Each wheel hub of an outdoor robot slides onto a keyed axle and needs something to hold it there.

- The axle's end has three M5 threads on a 15 mm circle, tightened to 6 N m.
- The hub's end face stands 0.5 mm beyond the axle's end. It is 42 mm across, with a 25 mm bore chamfered by 0.5.
- The hub's keyway reaches 15.8 mm from the centre, and its key must not work out.
- The hub must be pressed against its stop at all times. A skidding wheel can pull outward with 510 N.
- The part is exposed to mud and rain.
- 600 are needed each year.

The screws load this plate far more than the wheel does. At 6 N m an M5 pulls about 6 / (0.2 × 0.005) = 6 kN, so three pull 18 kN near the middle, while the plate rests only on the rim of the hub's bore.

Taken across a diameter through one hole, that bends it with about 36 N m. At 6 mm thick the stress is about 210 MPa, below the 235 MPa yield of mild steel. At 5 mm it would be about 300 MPa, past yield, and the plate could dish towards the axle.

The disc is 34 mm across, which reaches 0.7 mm past the keyway's corners and so traps the key. Three 5.5 mm holes take the screws. With a flat outline and plain holes it is laser cut, tumbled and zinc plated black.

The part in OpenSCAD (millimetres):

```openscad
// End plate.

$fn = 96;

CLEAR = 5.5;  // M5 clearance hole
END_PLATE_D = 34;
END_PCD = 15;
END_PLATE_T = 6;  // it bridges the hub's bore and stands clear of the axle's end

eps = 0.01;

// Points evenly round a circle.
function ring(diameter, count, start = 0) =
    [for (k = [0 : count - 1])
        diameter / 2 * [cos(start + 360 * k / count), sin(start + 360 * k / count)]];

// Upright cylinders from low to high.
module disc(d, low, high, at = [[0, 0]]) {
    for (p = at)
        translate([p[0], p[1], low])
            cylinder(d = d, h = high - low);
}

difference() {
    disc(END_PLATE_D, 0, END_PLATE_T);
    disc(CLEAR, -eps, END_PLATE_T + eps, ring(END_PCD, 3, 60));
}
```
